Please design the moving contact for the unprotected neutral pole of a 10 A breaker.

It turns on a 2 mm pin, which is the datum. The fixed contact is a silver-alloy tip, 4.4 mm square, with its face 27.3 mm behind and 3 mm below the pin. The phase contacts close after 14 degrees of travel; this one must touch 1 to 2 degrees sooner and still leave 4 mm of air when open.

A coil spring, 3.4 mm outside and 2.2 mm inside, pushes it closed. With the arm open, the spring's end lies 2.5 mm behind and 9 mm above the pin. Contact force reaches 6 N. To open, a carrier lifts the arm from below, 3 to 8 mm behind the pin.

The arm passes a slit 1.9 mm wide, 21 to 22 mm behind the pin. A 1.5 mm² copper braid is welded on near the spring. It opens 4,000 times under load, and we make 200,000 a year.

The arm is conductor and lever at once, and all its work lies in one plane. A flat blank of copper, stamped and silver plated, therefore does the job without a bend.

It is 1.5 mm thick, which leaves 0.2 mm each side in the slit. The blade is 3 mm high. At the hub's edge, 6 N × 24.3 mm on a section modulus of 2.25 mm³ gives 65 MPa.

The contact foot reaches 0.7 mm lower than the 14 degree closing point asks. Its front edge, 25.5 mm behind the pin, touches first, so that is 0.7 / 25.5, or 1.6 degrees of lead. The open gap is still 5.6 mm. Behind the foot the blade rises into a horn, where the arc can leave the contact.

Above the hub, a tail carries a 1.5 mm peg that centres the spring, and has room for the braid's weld. The bore is 2.12 mm for an easy turn on the pin.

The model, in FreeCAD:

```python
"""Neutral arm."""

import FreeCAD as App
import Part
from FreeCAD import Vector
from math import cos, radians, sin

PIN_D = 2
GAP_ANGLE = 14
ARM_T, ARM_HALF, ARM_HUB, CONTACT = 1.5, 1.5, 3, (-27.3, -3)
NEUTRAL_LEAD = 0.7  # the neutral's foot is longer, so that it makes first and breaks last
SPRING_U, SPRING_Z = (-2.5, 5), 9


def turn(point, angle, about=(0, 0)):
    """A point given from `about`, turned round it."""
    c, s = cos(radians(angle)), sin(radians(angle))
    return (about[0] + point[0] * c - point[1] * s, about[1] + point[0] * s + point[1] * c)


def plate(points):
    """A side outline as a plate of the arm's thickness, lying flat, with u along -x."""
    corners = [Vector(-p[0], p[1], -ARM_T / 2) for p in points]
    return Part.Face(Part.makePolygon(corners + corners[:1])).extrude(Vector(0, 0, ARM_T))


u, z, seat = CONTACT[0], CONTACT[1] - NEUTRAL_LEAD, SPRING_U[0]
blade = [(0, ARM_HALF), (-20, ARM_HALF), (u - 2.2, 0.4), (u - 3.2, -0.6), (u - 1.8, z), (u + 1.8, z), (u + 3.8, -ARM_HALF), (0, -ARM_HALF)]
post = [(0.5, 2), (seat, 6), (seat, SPRING_Z - 0.75), (seat + 1.5, SPRING_Z - 0.75), (seat + 1.5, SPRING_Z + 0.75), (seat, SPRING_Z + 0.75),
        (seat, 11.3), (seat - 3, 11.3), (seat - 3, 1)]

hub = Part.makeCylinder(ARM_HUB, ARM_T, Vector(0, 0, -ARM_T / 2))
bore = Part.makeCylinder(PIN_D / 2 + 0.06, ARM_T + 2, Vector(0, 0, -ARM_T / 2 - 1))
arm = hub.multiFuse([plate([turn(p, -GAP_ANGLE) for p in blade]), plate(post)])
arm = arm.cut(bore).removeSplitter()

# stand the arm up: x to y, y to z, z to x
arm.Placement = App.Placement(Vector(0, 0, 0), App.Rotation(Vector(1, 1, 1), 120))

result = arm
Part.show(result)
```
